This cover closes the rear end of a robot's chassis. Datum: middle of the rear axle; x forward, y left, z up.

- It continues a bent cover that ends at x -25: 410 wide, top at z 157, corner radius 12.
- The frame's rear plate faces back at x -51.2, with M4 threads at y ±128, z 131.
- A pivot screw's head, 18 mm across, ends at x -62.7 at y 0, z 28. A key must reach it with the cover on.
- An emergency stop on the plate at y 158, z 102 has a 40 mm head that stands out to x -83. Nothing may hinder a hand.
- A lamp strip, 225 long, shines back at z 111.
- Axle housings, 58 mm in diameter, pass the sides at x 0, z 0 and rock 4 degrees each way.
- Knocks from steps and feet; rain.
- 40 a year, with cheap tooling.

The rear face turns into top and sides round corners that curve both ways. A bend can't make that, and an injection mould is out of reach. Vacuum forming in ABS, 2.8 mm thick when formed, needs only a simple former. Walls have 3 degrees of draft.

The rear face lies at x -62, on 8 mm spacers over the frame's plate. Two of its openings have walls. A notch at the bottom, 50 mm high above the axle line, bares the pivot screw. A round recess of 50 mm leaves 5 mm about the stop's head. Their walls turn inward by 9 mm, which stiffens the edges and hides the sheet's thickness. They are formed as wells with 15 degrees of draft, and the floors are routed away.

A slot of 240 by 17 mm shows the lamp. The housings reach back to x -29, so the sides would foul them at x -25. There the edge is cut back to x -33 up to z 56, above their highest swing.

The part in FreeCAD (millimetres):

```python
"""Tail."""

import math
import FreeCAD as App
import Part
from FreeCAD import Vector

CLEAR = {3: 3.4, 4: 4.5, 5: 5.5, 6: 6.6, 8: 9, 10: 11}
SUNK_HEAD = 2.24  # ISO 10642: head over thread
SADDLE_T = 5
SADDLE_GAP = 46.2
SADDLE_X = SADDLE_GAP + SADDLE_T
SPACER_L = 8
FORMED_T = 2.8
REAR_HALF = 205
REAR_TOP = 157
REAR_R = 12
TAIL_SEAM = -25
TAIL_X = -SADDLE_X - SPACER_L - FORMED_T
TAIL_SKIRT = 2
TAIL_R = 10
TAIL_SCREWS = ((-128, 131), (128, 131))
TAIL_RELIEF = (8, 56)  # for the bearing housing: depth, height
TAIL_NOTCH, TAIL_BAR, TAIL_BAR_Z = (80, 70, 50), (240, 17), 111  # notch: half widths below and above, height
STOP_AT = (158, 102)
STOP_RECESS = 50
RETURN_DEEP, RETURN_DRAFT, RETURN_R = 9, 15, 4  # the walls that turn in round the notch and the stop button
COVER_DRAFT = 3  # for vacuum forming
X = Vector(1, 0, 0)


def both_sides(points):
    """A half outline, and its mirror image back to the start."""
    return [*points, *[(-p[0], *p[1:]) for p in points[::-1]]]


def outline(x, points, grown=0):
    """A convex polygon of (y, z, corner radius) at x, offset outward by grown."""
    corners = []
    for i, (y, z, r) in enumerate(points):
        p = Vector(x, y, z)
        a = (Vector(x, *points[i - 1][:2]) - p).normalize()
        b = (Vector(x, *points[(i + 1) % len(points)][:2]) - p).normalize()
        inward = (a + b).normalize()
        half = a.getAngle(b) / 2
        centre = p + inward * (r / math.sin(half))
        reach = (r + grown) / math.sin(half)
        corners.append((
            centre + (a * math.cos(half) - inward) * reach,
            centre - inward * (r + grown),
            centre + (b * math.cos(half) - inward) * reach,
        ))
    edges = []
    for i, corner in enumerate(corners):
        edges.append(Part.LineSegment(corners[i - 1][2], corner[0]).toShape())
        edges.append(Part.Arc(*corner).toShape())
    return Part.Wire(edges)


def block(x, y, z):
    return Part.makeBox(x[1] - x[0], y[1] - y[0], z[1] - z[0], Vector(x[0], y[0], z[0]))


def slot(x, z, size, depth):
    """A slot along y, cut forward from x."""
    r = size[1] / 2
    y = size[0] / 2 - r
    wire = Part.Wire([
        Part.LineSegment(Vector(x, -y, z - r), Vector(x, y, z - r)).toShape(),
        Part.Arc(Vector(x, y, z - r), Vector(x, y + r, z), Vector(x, y, z + r)).toShape(),
        Part.LineSegment(Vector(x, y, z + r), Vector(x, -y, z + r)).toShape(),
        Part.Arc(Vector(x, -y, z + r), Vector(x, -y - r, z), Vector(x, -y, z - r)).toShape(),
    ])
    return Part.Face(wire).extrude(X * depth)


def countersink(p, way, m, depth):
    hole, head = CLEAR[m] / 2, SUNK_HEAD * m / 2
    return Part.makeCylinder(hole, depth, p, way).fuse(Part.makeCone(head, hole, head - hole, p, way))


def formed(points, start, edge, wall):
    """A drafted cup on a rim outline, seen from wall inside its skin."""
    def ring(reach):
        shrink = wall + reach * math.tan(math.radians(COVER_DRAFT))
        wire = outline(TAIL_SEAM - reach, [(-y, z, r) for y, z, r in points], -shrink)
        if wall:
            return wire
        # the outer skin is a spline surface, with a true cone at the upper +y corner
        edges = []
        for e in wire.Edges:
            c = e.CenterOfMass
            cone = c.y > REAR_HALF - REAR_R and c.z > REAR_TOP - REAR_R
            edges.append(e if cone else e.toNurbs().Edges[0])
        return Part.Wire(edges)

    floor = TAIL_X + wall
    cup = Part.makeLoft([ring(start), ring(110)], True, True)
    cup = cup.cut(block((floor - 100, floor), (-REAR_HALF - 10, REAR_HALF + 10), (TAIL_SKIRT - 50, REAR_TOP + 10)))
    cup = cup.Solids[0]
    back = min(cup.Faces, key=lambda f: f.CenterOfMass.x)
    return cup.makeFillet(edge - wall, back.Edges)


def section_of(half, bottom, top, low_r, high_r):
    return [(half, bottom, low_r), (half, top, high_r), (-half, top, high_r), (-half, bottom, low_r)]


NOTCH = both_sides([(TAIL_NOTCH[0] + 3, TAIL_SKIRT - 16, 8), (TAIL_NOTCH[1], TAIL_NOTCH[2], 8)])
RETURN_X = TAIL_X + RETURN_DEEP


def tail_wells(x, grown):
    """The outlines of the notch and of the stop button's recess."""
    recess = Part.Circle(Vector(x, *STOP_AT), X, STOP_RECESS / 2 + grown)
    return [outline(x, NOTCH, grown), Part.Wire([recess.toShape()])]


def tail_form(wall, start=0):
    form = formed(section_of(REAR_HALF, TAIL_SKIRT - 40, REAR_TOP, REAR_R, REAR_R), start, TAIL_R, wall)
    x, deep = TAIL_X + wall, RETURN_DEEP + 1
    grown = wall * math.tan(math.radians(45 - RETURN_DRAFT / 2))
    mouths = tail_wells(x, grown)
    floors = tail_wells(x + deep, grown - deep * math.tan(math.radians(RETURN_DRAFT)))
    for mouth, floor in zip(mouths, floors):
        form = form.cut(Part.makeLoft([mouth, floor], True, True))
    back = min(form.Faces, key=lambda f: f.CenterOfMass.x)
    # the mouths are much narrower than the back's own outline
    edges = [e for w in back.Wires if w.BoundBox.YLength < REAR_HALF for e in w.Edges]
    return form.makeFillet(RETURN_R - wall, edges)


tail = tail_form(0).cut(tail_form(FORMED_T, -1))
for floor in tail_wells(RETURN_X, FORMED_T):
    tail = tail.cut(Part.Face(floor).extrude(X * (2 * FORMED_T)))
tail = tail.cut(block((TAIL_X - 1, TAIL_SEAM + 1), (-REAR_HALF - 1, REAR_HALF + 1), (TAIL_SKIRT - 45, TAIL_SKIRT)))
tail = tail.cut(block((TAIL_SEAM - TAIL_RELIEF[0], TAIL_SEAM), (-REAR_HALF, REAR_HALF), (0, TAIL_RELIEF[1])))
tail = tail.cut(slot(TAIL_X, TAIL_BAR_Z, TAIL_BAR, 2 * FORMED_T))
for y, z in TAIL_SCREWS:
    tail = tail.cut(countersink(Vector(TAIL_X, y, z), X, 4, 2 * FORMED_T))

result = tail.removeSplitter()
Part.show(result)
```
